In a drone motor, two of these parts keep the bearings and the rotor hub at their distances on the shaft.

- Shaft: 8 mm, ground.
- One part fills the 11 mm between the two bearings, the other the 11 mm between the upper bearing and the aluminium hub.
- On the bearings it may touch only the inner rings, which are 11.5 mm across.
- A screw squeezes the stack with up to 4,000 N.
- It turns with the shaft at 5,500 rpm, inside a fixed 16 mm bore.
- The motor is not sealed, so water gets in.
- 1,800 a year.

Both gaps are 11 mm, so one sleeve serves for both places and cannot be mixed up.

The outside is 11 mm, just under the inner ring's 11.5 mm. This gives a wide face that cannot rub on the rest of the bearing, and leaves 2.5 mm to the fixed bore. The inside is 8.1 mm, so it slides over the ground shaft without scraping it. That leaves a ring of 43.5 mm², and 4,000 N load it with 92 MPa.

I turn it from 303 stainless, which cuts freely and does not rust in an open motor. Being steel, it shortens by only about 0.005 mm under the clamp. What matters most is that the two faces are parallel, because a skewed sleeve would tilt the bearing rings.

CAD program (CadQuery, mm):

```python
"""Rotor spacer."""

import cadquery as cq

SHAFT_D = 8
ROTOR_SPACER_L = 11
ROTOR_SPACER_D = 11

d = ROTOR_SPACER_D
wall = (ROTOR_SPACER_D - SHAFT_D - 0.1) / 2
length = ROTOR_SPACER_L

result = cq.Workplane("XY").circle(d / 2).circle(d / 2 - wall).extrude(length)
```
